A hydraulic buffer is screwed into a block, with its tip 45 mm in front of the block's face. Two things are missing: something to lock its M25 × 1.5 thread, and a solid stop that takes over before the buffer bottoms at 25 mm of stroke. One part should do both.

From the tip backward, the buffer has a head 20 mm in diameter and 10 mm long, then a thin rod, and its thread begins 35 mm behind the tip. The striker's face is flat and at least 36 × 40 mm. The buffer's axis runs 20 mm from a flat wall, and the lock must be tightened there with a spanner. If the drive stalls against the stop it pushes with 9 kN. We use 80 a year.

I want the stop to act at 24 mm, which keeps 1 mm of buffer stroke in hand. The part therefore reaches 45 − 24 = 21 mm out from the block. Threaded through and tightened against the block's face, it locks the buffer like a nut. The buffer's thread fills the first 10 mm of it, nearly seven turns, and the 20 mm head dives into the rest.

Hexagon bar gives the spanner its flats without milling. At 32 mm across flats the corners reach 18.5 mm from the axis and clear the wall by 1.5 mm when the collar turns. Bar of 36 mm would strike it, at 20.8 mm.

The end face offers 887 − 491 = 396 mm², so 9 kN presses with 23 MPa. Mild steel is ample. Sawing and one tapped hole are all the work.

The part in build123d (millimetres):

```python
"""Buffer collar."""

from typing import NamedTuple
from build123d import *

BUFFER_D = 25
BUFFER_PITCH = 1.5
NEAR_REACH, FAR_REACH = 45, 100  # a buffer stands so far out of its block
BUFFER_POST, OVERTRAVEL = 32, 24  # a hexagon sleeve locks each buffer, and is the solid stop after so much of its stroke
THREAD = {4: (0.7, 4.5, 7, 3, 8), 5: (0.8, 5.5, 8.5, 4, 10), 6: (1, 6.6, 10, 5, 11), 8: (1.25, 9, 13, 6, 15), 10: (1.5, 11, 16, 8, 18), 12: (1.75, 13.5, 18, 10, 20),
          16: (2, 17.5, 24, 14, 26), 20: (2.5, 22, 30, 17, 33), 24: (3, 26, 36, 19, 40)}
HIGH = (Align.CENTER, Align.CENTER, Align.MAX)


class Holes(NamedTuple):
    """Like holes: their mouths (z out of the face), diameter and depth. pitch: tapped; thread: its depth, if blind; bore: counterbore; sink: countersink."""
    mouths: list
    d: float
    depth: float
    pitch: float = 0
    thread: float = 0
    bore: tuple = ()
    sink: float = 0
    reamed: bool = False


def tapped(mouths, screw, depth, pitch=0):
    return Holes(mouths, screw, depth, pitch or THREAD[screw][0])


def drill(patterns):
    """Cuts the holes in the part that is being built."""
    for holes in patterns:
        with Locations(*holes.mouths):
            Cylinder(holes.d / 2, holes.thread or holes.depth, align=HIGH, mode=Mode.SUBTRACT)
            if holes.thread:
                Cylinder((holes.d - holes.pitch) / 2, holes.depth, align=HIGH, mode=Mode.SUBTRACT)
            if holes.bore:
                Cylinder(holes.bore[0] / 2, holes.bore[1], align=HIGH, mode=Mode.SUBTRACT)
            if holes.sink:
                Cone(holes.d / 2, holes.sink / 2, (holes.sink - holes.d) / 2, align=HIGH, mode=Mode.SUBTRACT)


POST_THREAD, COLLAR_THREAD = (tapped([Pos(0, 0, reach - OVERTRAVEL)], BUFFER_D, reach - OVERTRAVEL, BUFFER_PITCH) for reach in (FAR_REACH, NEAR_REACH))
thread = COLLAR_THREAD

with BuildPart() as sleeve:
    with BuildSketch():
        RegularPolygon(BUFFER_POST / 2, 6, major_radius=False)
    extrude(amount=thread.depth)
    drill([thread])

result = sleeve.part
```
